A welded frame of 80 mm square steel tube comes out up to 3 mm off, yet a roof bar that carries a robot needs a true seat on it. This piece makes that seat on the front head rail, 40 a year. The bar is 100 mm wide and meets the rail 30° off square, with its outer end to the left as seen from in front of the cell; its underside lies 15 mm above the rail. It ends 35 mm past its screws. Two M10 screws hold the bar, 25 mm either side of its centre line on a line square to the bar. The point midway between them lies 12 mm inward of the rail's centre line. The screws reach 12 mm below the bar. When a robot arm hits its stop, the bar tries to lift here with up to 400 N.

The slanting bar sets the length. Over a depth of 100 mm, a 100 mm wide bar covers 100 / cos 30° + 100 x tan 30° = 173 mm along the rail. This one ends on the pad and covers only 147, but it reaches 86.6 mm to one side of the screws; the pad is centred on them, so it still needs 2 x 86.6 = 173 and is 180 x 100. It stands square to the rail, which gives straight welds, and only its two holes follow the bar's angle, at 21.7 and 12.5 mm from the middle.

S235 welds to the frame and is laser-cut. The blank is 20 mm thick; after welding it is faced to one level with the other pads, which takes out the frame's error and leaves 15 where the frame is true, 12 to 18 where it is 3 mm off. The M10 threads are cut in the same set-up, so they stand square to the seat. They must go on through the rail's 4 mm wall: in a 12 mm pad, a screw that reaches 12 mm would else jam at the thread's end before it holds the bar. The screws engage over 12 mm, eight turns, ample for 400 N. Corners have a 3 mm radius.

The model, in CadQuery:

```python
"""Long roof pad. Its underside lies on the rail at z = 0.

From the point midway between the screws, x runs along the rail and y into the cell.
"""

from math import cos, radians, sin
import cadquery as cq

DIAGONAL_ANGLE = 30
LONG_PAD = (180, 100)
PAD_T = 15
BAR_SCREWS = 25


def polar(r, angle):
    return r * cos(radians(angle)), r * sin(radians(angle))


LONG_PAD_HOLES = [polar(s * BAR_SCREWS, -DIAGONAL_ANGLE) for s in (-1, 1)]

result = (
    cq.Workplane("XY")
    .box(*LONG_PAD, PAD_T, centered=(True, True, False))
    .edges("|Z")
    .fillet(3)
    .faces(">Z")
    .workplane(origin=(0, 0, PAD_T))
    .pushPoints(LONG_PAD_HOLES)
    .hole(10)
)
```
